- Slides on the glass under one corner of a window-cleaning robot and drops when it passes the pane's edge. When the robot backs off, the edge must lift it again.
- Heights are from the glass, radii from the foot's axis, with the foot pressed in.
- Travel: 2.5 mm down, 1 mm up. It must stop against the chassis, whose underside is at 12 mm.
- Plunger above: round end ⌀6.0 at 5 mm, with a ⌀1.7 hole up its axis.
- Spring round the axis: ⌀9.6 outside, ⌀8.4 inside, lower end at 2 mm. It presses with 1.3 N, and 0.8 N when dropped.
- Chassis sleeve round the spring: ⌀13.2, down to 7.5 mm.
- Pad plate: clear to radius 14.
- Wet glass, grit, detergent.
- 200,000 a year.

A foot that rubs on wet glass all its life, and is needed 200,000 times a year, suggests moulded acetal: it slides well and takes up little water.

The sole decides whether the robot can come back. Its rim is a 30° cone, 3.2 mm high, so after the 2.5 mm drop the pane's edge still meets a slope and no wall. With 0.8 N on the foot and a friction of 0.2, about 0.7 N of push starts it upward. The spring presses harder as the foot rises, up to 1.3 N, so it takes about 1.1 N to bring it back onto the glass.

The foot is 25 mm across and 11 mm high, which lets it rise 1 mm before its rim meets the chassis. It is a cup with a 2 mm floor. The spring stands on the floor round an 8.2 mm post, and the chassis sleeve dips into the cup.

The post's top has a 6.15 mm socket for the plunger. One screw goes in from below, its head sunk clear of the glass. The mould parts at the widest line, 6 mm up, so no flash touches the pane.

CAD program (CadQuery, mm):

```python
"""Foot."""

import math
import cadquery as cq

WALL = 2.0
DRAFT = 0.6
SMALL_CLEAR = 2.5
FOOT_D = 25.0
FOOT_H = 11.0
FOOT_WAIST_Z = 6.0
RAMP_H, RAMP_ANGLE = 3.2, 30.0  # the sole's cone is higher than the drop, so that a pane's edge lifts the foot again
STEM_D = 6.6
STEM_Z = (5.0, 33.0)


def rounded(corners):
    """An outline through corners (x, y, radius)."""
    points = [(x, y) for x, y, _ in corners]
    outline = cq.Sketch().polygon(points + points[:1])
    for x, y, r in corners:
        if r:
            outline = outline.vertices(cq.selectors.NearestToPointSelector((x, y, 0))).fillet(r).reset()
    return outline


def post(d, z0, z1, draft=DRAFT):
    """A round boss, d across at z0, that narrows toward z1."""
    return cq.Workplane("XY", origin=(0, 0, z0)).circle(d / 2).extrude(z1 - z0, taper=draft)


def bore(d, z0, z1):
    """The tool for a straight hole from z0 up to z1."""
    return cq.Workplane("XY", origin=(0, 0, z0)).circle(d / 2).extrude(z1 - z0)


def turned(*points):
    """Revolves the section (radius, z) or (radius, z, corner radius) about z."""
    section = rounded([(*p, 0)[:3] for p in points])
    return cq.Workplane("XZ").placeSketch(section).revolve(360, (0, 0, 0), (0, 1, 0))


r = FOOT_D / 2
sole = r - 0.05 - RAMP_H / math.tan(math.radians(RAMP_ANGLE))
foot = (
    turned((0, 0), (sole, 0, 3), (r - 0.05, RAMP_H, 0.8), (r, FOOT_WAIST_Z), (r - 0.6, FOOT_WAIST_Z + 1), (r - 1.4, FOOT_H, 0.9), (r - 3.1, FOOT_H),
           (r - 3.3, RAMP_H + 0.4, 1), (sole - 0.5, WALL, 1), (0, WALL))
    .union(post(8.2, WALL, STEM_Z[0] + 1.2))
    .cut(bore(STEM_D - 0.45, STEM_Z[0], STEM_Z[0] + 1.2))
    .cut(bore(5.0, 0, STEM_Z[0] - WALL))
    .cut(bore(SMALL_CLEAR, 0, STEM_Z[0]))
)

result = foot
```
